- Base for a pedal nest in a test station. It must be removable and return to the same place.
- Datum: the station's middle (x) and swing axis (y, to the rear).
- Below, a steel table: M8 threads at x ±108, y −86 and 87; locating pins with 8 mm heads, 9 mm high, a round one at (−108, 45) and a diamond one at (108, −45).
- Above, the nest, whose underside must stand 20 mm over the table. It has M8 threads at (30, −70), (75, −10), (20, 34) and (75, 34), a 6.6 mm through hole at (−16, −78), and 8 mm sockets for pins at (−15, −20) and (50, 10).
- Room: x ±140, y −115 to 125, inside a swinging arm.
- Load: 500 N, rearward and down at 45°, 250 mm above the table near the middle.
- 12 a year.

The height is given, so what remains is how to fasten both ways within 20 mm. The nest's four M8 screws come from below and the plate's own four from above, all with heads sunk 9 mm, leaving 11 mm of aluminium under them. Nest and plate thus leave the table as one unit, with the four upper screws to undo. An M6 thread takes the nest's fifth screw.

At 260 × 212 mm the plate spreads the tipping load. The 500 N tips it about its rear edge with roughly 58 N m, and the front screws, 193 mm away, see about 150 N each.

Reamed 8.02 mm sockets underneath drop over the table's pins; 5.98 mm holes on top hold pressed-in pins for the nest, again one round and one diamond, so that a small error in spacing doesn't jam them. All are 12 mm deep, so a 9 mm head never bottoms. It is milled from 6061 tooling plate, which starts flat, and anodised. There is also a 30 × 92 mm window and a short slot.

The model, in CadQuery:

```python
"""Fixture plate."""

import cadquery as cq

CLEAR = {3: 3.4, 4: 4.5, 5: 5.5, 6: 6.6, 8: 9, 10: 11}  # ISO 273 medium clearance holes
COUNTERBORE = {6: (11, 7), 8: (15, 9)}  # diameter and depth for ISO 4762 heads
DOWEL_SLIP = 8.02
PIN_PRESS = 5.98
PIN_ROOM = 12
LEAD_IN = 0.5
FIXTURE_W, FIXTURE_Y, FIXTURE_T = 260, (-105, 107), 20
FIXTURE_SCREWS, FIXTURE_DOWELS = [(x, y) for x in (-108, 108) for y in (-86, 87)], [(-108, 45), (108, -45)]
FIXTURE_WINDOW, FIXTURE_SLOT = (-48, 47, 30, 92), (-111, -7, 28, 14)
NEST_STEP_SCREW = (-16, -78)
NEST_SCREWS, NEST_DOWELS = [(30, -70), (75, -10), (20, 34), (75, 34)], [(-15, -20), (50, 10)]


def from_below(points):
    """Points on the underside's workplane, whose y axis is reversed."""
    return [(x, -y) for x, y in points]


x, y, w, l = FIXTURE_WINDOW
sx, sy, sl, sw = FIXTURE_SLOT

window = cq.Workplane("XY").center(x, y).rect(w, l).extrude(FIXTURE_T).edges("|Z").fillet(7)
slot = cq.Workplane("XY").center(sx, sy).slot2D(sl, sw).extrude(FIXTURE_T)

plate = (
    cq.Workplane("XY")
    .center(0, sum(FIXTURE_Y) / 2)
    .rect(FIXTURE_W, FIXTURE_Y[1] - FIXTURE_Y[0])
    .extrude(FIXTURE_T)
    .edges("|Z")
    .fillet(2)
    .cut(window)
    .cut(slot)
)

# Top: fixture screws, step screw and press seats for the locating pins
plate = (
    plate.faces(">Z")
    .workplane(origin=(0, 0, 0))
    .pushPoints(FIXTURE_SCREWS)
    .cboreHole(CLEAR[8], *COUNTERBORE[8])
    .faces(">Z")
    .workplane(origin=(0, 0, 0))
    .pushPoints([NEST_STEP_SCREW])
    .hole(6, 16)
    .faces(">Z")
    .workplane(origin=(0, 0, 0))
    .pushPoints(NEST_DOWELS)
    .cskHole(PIN_PRESS, PIN_PRESS + 2 * 0.3, 90, PIN_ROOM)
)

# Underside: nest screws and slip seats for the fixture dowels
result = (
    plate.faces("<Z")
    .workplane(origin=(0, 0, 0))
    .pushPoints(from_below(NEST_SCREWS))
    .cboreHole(CLEAR[8], *COUNTERBORE[8])
    .faces("<Z")
    .workplane(origin=(0, 0, 0))
    .pushPoints(from_below(FIXTURE_DOWELS))
    .cskHole(DOWEL_SLIP, DOWEL_SLIP + 2 * LEAD_IN, 90, PIN_ROOM)
)
```
